This is the stretch of a car carrier's side truss that carries the rear deck-lift tower. x runs back from its front end and z up from its underside.

At x = 0 it butts square against the chord ahead, which will use your section. At x = 3,665, on the underside, the truss turns down 30.8 degrees and the next chord follows. Below it come a 5 mm aluminium web, just inboard of the chord's middle, and 50 mm wide aluminium diagonals reaching 50 mm outboard of it.

The tower's two steel cheeks stand astride it, 103 mm apart inside, and are held by ten M16 bolts at x = 2,575 to 3,375 in steps of 200, at z = 25 and 75. Allow for 44 kN down on the tower in a 2 g bump, 1,505 mm behind the middle of the bolts. Assume that the bolts take it all. Salted roads; our saw takes 6 m bars. 120 a year.

The tower's moment sets this chord, more than its work in the truss. The web and diagonals are aluminium, so it is 6061-T6 too: a 100 × 100 mm box with 10 mm walls. That leaves 1.5 mm a side between the cheeks for packing, and the underside covers both the web and the diagonals.

Ten 17.5 mm holes go straight through both walls, drilled in a jig. The moment is 44 kN × 1,505 mm = 66 kN·m. Shared over the pattern, it loads an end bolt with 33 kN, and the direct load adds 4.4. On two 10 mm walls that is 37,300 / (16 × 20) = 117 MPa of bearing, about half the metal's yield. Thinner walls would use up that margin quickly.

One sawn length does it, well inside 6 m. The front end is square. The rear is mitred at 15.4 degrees, half the bend, so that the two boxes meet wall to wall; the top comes out 28 mm longer than the underside.

CAD program (CadQuery, mm):

```python
"""Rear top chord."""

from math import atan2, tan
import cadquery as cq

BIG_HOLE = 17.5  # clearance for M16
KERB_Z = 1120
CAP = [(7600, 1290), (11265, 1290), (11550, KERB_Z)]  # underside of the top chord
W, H, WALL, R = 100, 100, 10, 11
PIVOT_X = 10935

length = CAP[1][0] - CAP[0][0]
bolts = [(PIVOT_X + x - CAP[0][0], z) for z in (25, 75) for x in (-760, -560, -360, -160, 40)]

# box section, left long at the mitred end
outer = (
    cq.Workplane("YZ", origin=(0, 0, H / 2))
    .rect(W, H)
    .extrude(length + H)
    .edges("|X")
    .fillet(R)
)
inner = (
    cq.Workplane("YZ", origin=(0, 0, H / 2))
    .rect(W - 2 * WALL, H - 2 * WALL)
    .extrude(length + H)
    .edges("|X")
    .fillet(R - WALL)
)

# the mitre halves the angle to the next stretch of the chord
lean = tan(atan2(CAP[1][1] - CAP[2][1], CAP[2][0] - CAP[1][0]) / 2)
mitre = (
    cq.Workplane("XZ")
    .polyline([
        (length - H * lean, -H),
        (length + 2 * H, -H),
        (length + 2 * H, 2 * H),
        (length + 2 * H * lean, 2 * H),
    ])
    .close()
    .extrude(W, both=True)
)

# tower bolts, through both side walls
holes = cq.Workplane("XZ").pushPoints(bolts).circle(BIG_HOLE / 2).extrude(W, both=True)

result = outer.cut(inner).cut(mitre).cut(holes)
```
